The fingers of this gripper must keep their angle while it slides up and down on a sprung rod. We need the fixed guide that the rod runs in.

- Rod: hexagonal, 6.4 mm across flats, stroke 13.5 mm. Rotation within 3 degrees either way.
- Fingertips are 87 mm below the guide's lower end; sideways play there 1 mm at most.
- Clamped by two M12 x 1 nuts, each 3 mm thick, in a 12.2 to 12.5 mm hole through 3 to 6 mm plate.
- Below: a 9.5 mm spring bears on the end face with up to 6 N. A round 8 mm collar on the rod ends the stroke there.
- Above: a cap on the rod with a flat face 7.8 mm across stops the return.
- Dry indoor air, grease allowed, 2,000 a year.

A hexagonal bore guides and stops rotation at once, with no key or pin. I turn the sleeve from brass, drill it 6.4 mm, broach the hexagon through and nickel plate it.

The bore is 6.46 mm across flats, held to 6.45 to 6.47 mm after plating. I ask the rod's designer to hold the rod to 6.40 to 6.42 mm, also after plating, so that it slides with 0.03 to 0.07 mm of play. That lets the rod turn by about 1.1 degrees either way at most. Over a length of 16.5 mm, the same play grows to 2 × 0.07 × 95 / 16.5 × 1.155 = 0.9 mm in all at the fingertips, measured from the sleeve's middle and toward the hexagon's corners, where it is greatest. A bore of 6.5 mm, 0.1 mm over the rod, would allow 1.2 mm from side to side and 1.3 mm from corner to corner, and so miss the 1 mm limit by up to 0.3 mm.

The bore's corners are 7.5 mm apart. Both the 8 mm collar and the cap's 7.8 mm face therefore overlap them and land on solid metal. About 2.3 mm of wall remains from the corners to the thread's crest.

The M12 x 1 thread runs the full length, with room for both nuts and the thickest plate. A 0.3 mm lead-in at the lower end helps the rod in.

CAD program (build123d, mm):

```python
"""Hex sleeve."""

from build123d import *

SLIDE_AF = 6.46  # 6.45 to 6.47 after plating, for a rod of 6.40 to 6.42; keeps the fingertips' play within 1
SLEEVE_D, SLEEVE_L = 12, 16.5  # M12 x 1, for a bracket hole of 12.2 to 12.5
LEAD_IN = 0.3
THREAD_LEAD = 0.7
EDGE_BREAK = 0.1  # at the sleeve's rear, which is its upper end, where the cap needs the face


def half_section(points):
    """A closed outline of (radius, z), to be revolved about z."""
    with BuildSketch(Plane.XZ) as section:
        with BuildLine():
            Polyline(*points, close=True)
        make_face()
    return section.sketch


def hexagon(across_flats, z):
    """A hexagon at height z, with two of its flats facing y."""
    with BuildSketch(Plane.XY.offset(z)) as section:
        RegularPolygon(across_flats / 2, 6, major_radius=False)
    return section.sketch


def sleeve_outline():
    r = SLEEVE_D / 2
    return [(r - THREAD_LEAD, 0), (r, THREAD_LEAD), (r, SLEEVE_L - THREAD_LEAD), (r - THREAD_LEAD, SLEEVE_L)]


def sleeve_bore(d):
    """(radius, z) of a sleeve's bore, from the rear to the lead-in that takes the rod."""
    return [(d / 2 + EDGE_BREAK, SLEEVE_L), (d / 2, SLEEVE_L - EDGE_BREAK), (d / 2, LEAD_IN), (d / 2 + LEAD_IN, 0)]


with BuildPart() as sleeve:
    revolve(half_section(sleeve_outline() + sleeve_bore(SLIDE_AF)), axis=Axis.Z)
    extrude(hexagon(SLIDE_AF, 0), amount=SLEEVE_L, mode=Mode.SUBTRACT)

result = sleeve.part
```
